- Carries a robot's type, serial number, mass, payload and supply data, and must stay readable for the machine's life.
- It lies on a flat cast pad on the robot's painted column. The pad is 86 × 62 mm with 6 mm corners, and leans 9° from the vertical.
- Two M3 threads, 7 mm deep, lie on the pad's long middle line, 35 mm either side of its centre.
- No load but cleaning and the odd brush of a sleeve. Paper dust, and wiping with mild solvent.
- One on each robot, 500 a year.

Nothing loads this plate, so legibility and edges decide it. I take 1 mm 5052 sheet, laser-cut and anodised: the surface takes a lasting mark and stands wiping.

At 82 × 58 mm it stops 2 mm short of the pad's edge all round. It then lies wholly on the flat, and no rim stands proud to catch a sleeve. The 4 mm corners follow the pad's.

Two 3.4 mm holes, 70 mm apart, take the M3 screws. Between their heads 64 mm of width stays free for text. Two screws keep the plate from turning, and a sheet this small lies flat without any at the corners.

CAD program (build123d, mm):

```python
"""Rating plate."""

import math
from typing import NamedTuple
from build123d import *

CLEAR = {3: 3.4, 4: 4.5, 5: 5.5, 6: 6.6, 8: 9, 10: 11, 12: 13.5, 16: 17.5, 20: 22, 24: 26}


def polar(r, angle):
    return (r * math.cos(math.radians(angle)), r * math.sin(math.radians(angle)))


def grid(dx, dy, x=0, y=0):
    """The corners of a rectangle, or the ends of a line."""
    return sorted({(x + i * dx / 2, y + j * dy / 2) for i in (-1, 1) for j in (-1, 1)})


def outline(points):
    """A face through corners (u, v) or (u, v, radius)."""
    area = sum(a[0] * b[1] - a[1] * b[0] for a, b in zip(points, [*points[1:], points[0]]))
    face = Face(Wire.make_polygon([p[:2] for p in points[:: 1 if area > 0 else -1]]))
    for u, v, radius in (p for p in points if len(p) == 3):
        face = face.fillet_2d(radius, [face.vertices().sort_by_distance((u, v, 0))[0]])
    return face


def band(r0, r1, z0, z1):
    return [(r0, z0), (r1, z0), (r1, z1), (r0, z1)]


def spin(points, plane=Plane.XY, mode=Mode.ADD):
    """Revolves a half section (r, z) about the plane's normal."""
    return revolve(plane * (Plane.XZ * outline(points)), Axis(plane.origin, plane.z_dir), mode=mode)


def oblong(x0, x1, y0, y1, radius=0):
    return [(*p, radius) if radius else p for p in band(x0, x1, y0, y1)]


def turned(points, plane=Plane.XY):
    with BuildPart() as piece:
        spin(points, plane)
    return piece.part


def drill(*patterns):
    for holes in patterns:
        d, depth = holes.pilot
        section = [(0, holes.above), (holes.d / 2, holes.above), (holes.d / 2, -holes.depth), (d / 2, -holes.depth), (d / 2, -depth)]
        tip = depth + 0.3 * d * (holes.kind != "spot")
        hole = turned([*dict.fromkeys(section), (0, -tip)])
        add([place * hole for place in holes.places()], mode=Mode.SUBTRACT)


class Sheet(NamedTuple):
    """A blank on z = 0 with cut holes (x, y, d), windows, flanges, and holes that are drilled afterwards."""

    t: float
    edge: list
    holes: list = ()
    windows: list = ()
    flanges: list = ()
    drilled: list = ()

    @property
    def radius(self):
        return 1.5 * self.t


def pierced(edge, holes=(), windows=()):
    inner = [Wire.make_circle(d / 2, Plane((x, y, 0))) for x, y, d in holes] + [outline(w).outer_wire() for w in windows]
    return Face(outline(edge).outer_wire(), inner)


def sized(spots, d):
    return [(x, y, d) for x, y in spots]


RATING_SCREWS = grid(70, 0)
RATING_PLATE = Sheet(1, oblong(-41, 41, -29, 29, 4), sized(RATING_SCREWS, CLEAR[3]))
sheet = RATING_PLATE

t = sheet.t
with BuildPart() as piece:
    extrude(pierced(sheet.edge, sheet.holes, sheet.windows), t, dir=(0, 0, 1))
    for flange in sheet.flanges:
        plane, r = flange.plane, flange.rolled or sheet.radius
        hinge = Axis(plane.origin + Vector(0, 0, t + r if flange.way > 0 else -r), plane.y_dir * -flange.way)
        revolve(plane * (Plane.YZ * outline(band(0, math.dist(flange.a, flange.b), 0, t))), hinge, flange.angle)
        up, back = polar(1, flange.angle * flange.way)
        extrude((plane * flange.face).rotate(hinge, flange.angle), t, dir=plane.z_dir * up - plane.x_dir * back)
    drill(*sheet.drilled)

result = piece.part
```
